- Centres a hanging gripper on a wafer pod as it lands, from up to 8 mm aside.
- Pod: plastic top flange with a conical recess, 34 mm wide at the top, 12 mm at the bottom, 11 mm deep.
- Datum: underside of the gripper's base. The flange's top is 13 mm below it when carried and 10 mm when landed.
- Guide: brass bush, 8 mm bore, from 7 to 19 mm above the datum. A spring of 14 mm outside diameter pushes down from the bush; it is 10 mm long when carried.
- A retaining clip DIN 6799 size 6 holds the cone when no pod is there.
- A turning screw passes 35 mm above the datum.
- Load: spring force and under 1 N sideways. Dry, in a cleanroom, on every lift.
- 200 a year.

The recess tapers at 45°, so the cone does too: 14 mm at its tip and 34 mm at its full width. The tip enters the 34 mm mouth from up to 10 mm aside.

I turn it from acetal rod. It slides dry on the pod's plastic and in the brass bush, and is soft enough to spare the pod.

The head is 20 mm high. Its flat shoulder carries the spring and sits 3 mm below the base when a pod hangs; on landing it rises those 3 mm. The 7.9 mm stem runs with 0.1 mm of play in the bush. Its clip groove is 28 mm above the shoulder, which lets the cone drop 6 mm further without a pod. At 32 mm long, the stem still stays 3 mm below the turning screw when landed.

CAD program (OpenSCAD, mm):

```openscad
// Centre cone. The origin lies in its shoulder, 3 mm below the underside of the gripper's base when a pod hangs; z points up.

$fn = 96;

cone_groove = 28;  // above the cone's shoulder, for a DIN 6799 clip

rotate_extrude()
    polygon([
        [0, -20], [7, -20], [17, -10], [17, -0.5], [16.5, 0], [3.95, 0],
        [3.95, cone_groove], [3, cone_groove], [3, cone_groove + 0.8], [3.95, cone_groove + 0.8],
        [3.95, 31.5], [3.45, 32], [0, 32]
    ]);
```
